A crawler of 14 kg is let down a manhole on ropes, and the front rope hooks onto this handle.
- It swings on two 8 mm pins in the hull's sides. The hull's faces are at 45 mm from the middle and the pins' heads at 52.3.
- Two lifting arms, 62 mm over their outer faces, pass inside it, with pin heads out to 72 mm. When let go it rests across both arms.
- It swings from 33 degrees above level in front to 35 degrees above level behind.
- Room: up to 95 mm from the pins' axis.
- Pull: 280 N, anywhere along the top.
- Wet gloves, sewage and knocks against concrete.
- 60 a year.

A bent rod does the whole job in one piece and has no weld to rust. In 9 mm stainless 304 the worst case is 280 N in the middle of a 100 mm span: 7 N m at most, or 98 MPa.

The bends have an 18 mm radius at the rod's middle. That leaves 64 mm straight, just enough to lie across both arms instead of riding up on a bend. The top stands 78 from the pins, so a gloved hand and a hook go under it.

A round rod would not fit between hull and pin head, where there is 7.3 mm. So the ends are hammered flat to 3.6 and pierced 8.2, which gives half a millimetre on the outside at each pin. Even the whole 280 N on one side barely loads the flats. They come from the rod itself, so no separate eyes are needed.

CAD program (build123d, mm):

```python
"""Lifting bail. Swings about x; its ends are hammered flat."""

from build123d import *

BAIL_D = 9
BAIL_X = 50
BAIL_L = 78
BAIL_BEND = 18
BAIL_FLAT = 16
BAIL_PIN = 8
SIDES = (1, -1)  # left, right

thick, wide, start = 0.4 * BAIL_D, 1.96 * BAIL_D, BAIL_FLAT / 2 + 1.2 * BAIL_D
with BuildPart() as bail:
    with BuildLine() as path:
        FilletPolyline((BAIL_X, start), (BAIL_X, BAIL_L), (-BAIL_X, BAIL_L), (-BAIL_X, start), radius=BAIL_BEND)
    with BuildSketch(Plane((BAIL_X, start, 0), z_dir=(0, 1, 0))):
        Circle(BAIL_D / 2)
    sweep(path=path.line)
    for s in SIDES:
        with BuildSketch(Plane((s * BAIL_X, BAIL_FLAT / 2, 0), (0, 0, 1), (0, 1, 0))):
            Rectangle(wide, thick)
        extrude(amount=-BAIL_FLAT)
        with BuildSketch(Plane((s * BAIL_X, BAIL_FLAT / 2, 0), (0, 0, 1), (0, 1, 0))):
            Rectangle(wide, thick)
        with BuildSketch(Plane((s * BAIL_X, start, 0), (0, 0, 1), (0, 1, 0))):
            Circle(BAIL_D / 2)
        loft(ruled=True)
    Cylinder((BAIL_PIN + 0.2) / 2, 3 * BAIL_X, rotation=(0, 90, 0), mode=Mode.SUBTRACT)

result = bail.part
```
